- A bumper bar rests on two brackets and must be able to swing a little in plan. This piece is the pivot at each bracket.
- Datum: the underside of the bar. An M5 screw comes up from below into a nut inside the bar and must stay tight.
- Bracket: 4 mm of stainless sheet under the bar. One has a round 8.2 mm hole. The other has a slot 8.2 mm wide and 11.2 mm long, in which the pivot shifts 1.6 mm either way.
- The piece must also keep bar and bracket from parting up and down. The push acts above the bracket and tips the bar, which pulls here with up to 1.7 kN in a full-speed hit.
- A brush passes 10 mm below the datum; the screw's head needs 2.8 mm of that.
- Load across the pivot: 745 N in a corner push, and an estimated 2 kN in a full-speed hit.
- Under chlorinated water, never greased.
- 600 a year.

The screw has to be tight while the bracket stays free, so the sleeve takes the clamping and the bracket turns on it. Its body is 4.2 mm long, 0.2 mm more than the bracket's thickness, and that is the running play.

The body is 8 mm in diameter for the 8.2 mm hole and slot. At 2 kN it presses on the round hole with 2,000 / (8 × 4) = 63 MPa. On the slot's straight side it touches along a line and may flatten a little, which a test must judge. Phosphor bronze suits slow movement under load, does not gall on stainless steel and withstands the water. A polymer would creep under the clamped screw.

A flange, 16 mm across and 1.5 mm thick, keeps the bracket from dropping. The 1.7 kN pull shears it with 1,700 / (π × 8 × 1.5) = 45 MPa, and the screw's head backs it up. Bending is harder on it. The tipping bar loads mostly the front half of the flange; with the pull midway out, 1.25 mm beyond the 9.5 mm head, the stress is 6 × 1,700 × 1.25 / (π × 4.75 × 1.5²) = 380 MPa. Hard-drawn phosphor bronze yields at about 400 MPa, so a full-speed hit may bend the flange a little, which a test must judge too. The head is wider than the hole and the slot, and still holds the bracket. With the pivot at one end of the slot, the far end lies 7.2 mm from its axis, so the 8 mm flange radius still covers it.

The whole sleeve is 5.7 mm high. With the screw's head it reaches 8.5 mm below the bar, clear of the brush. The bore is 5.2 mm. It is turned off the bar and faced to length. The fillet under an M5 head can be 5.7 mm across and would ride on a sharp edge. So the bore's lower edge has a 0.3 mm chamfer, which opens it to 5.8 mm: the head seats flat and the screw stays tight.

The model, in build123d:

```python
"""Pivot sleeve, flange down. The underside of the bar, the brief's datum, lies at z = 138 (WALL_TOP)."""

import math
from functools import cache
from build123d import *

WALL_TOP = 138
PIVOT_D = 8
PIVOT_PLAY = 0.2
PIVOT_FLANGE = 1.5
BRACKET_T = 4
PIVOT_FOOT = WALL_TOP - BRACKET_T - PIVOT_PLAY - PIVOT_FLANGE
# The bore's lower edge is chamfered to clear the fillet under the screw's head
PIVOT = [(2.6, PIVOT_FOOT, 0.3), (8, PIVOT_FOOT, 0.3), (8, PIVOT_FOOT + PIVOT_FLANGE), (PIVOT_D / 2, PIVOT_FOOT + PIVOT_FLANGE), (PIVOT_D / 2, WALL_TOP, 0.3), (2.6, WALL_TOP)]


def outline(points):
    """A sketch through points; a third number chamfers that corner or, if negative, rounds it."""
    corners, eased = [Vector(p[:2]) for p in points], []
    for k, (p, corner) in enumerate(zip(points, corners)):
        size = p[2] if len(p) == 3 else 0
        back, on = ((corners[(k + step) % len(corners)] - corner).normalized() for step in (-1, 1))
        half = math.radians(back.get_angle(on)) / 2
        run = size if size >= 0 else -size / math.tan(half)
        middle = corner + (back + on).normalized() * (-size / math.sin(half) + size) if size < 0 else None
        eased.append((corner + back * run, middle, corner + on * run))
    with BuildSketch() as s:
        with BuildLine():
            for k, (start, middle, end) in enumerate(eased):
                if start != eased[k - 1][2]:
                    Line(eased[k - 1][2], start)
                if middle is not None:
                    ThreePointArc(start, middle, end)
                elif start != end:
                    Line(start, end)
        make_face()
    return s.sketch


def section(points):
    """The half section of a round piece, from (radius, z) points."""
    return Plane.XZ * outline(points)


def turned(points):
    with BuildPart() as p:
        revolve(section(points), Axis.Z)
    return p.part


@cache
def make_pivot_sleeve():
    return turned(PIVOT)


result = make_pivot_sleeve()
```
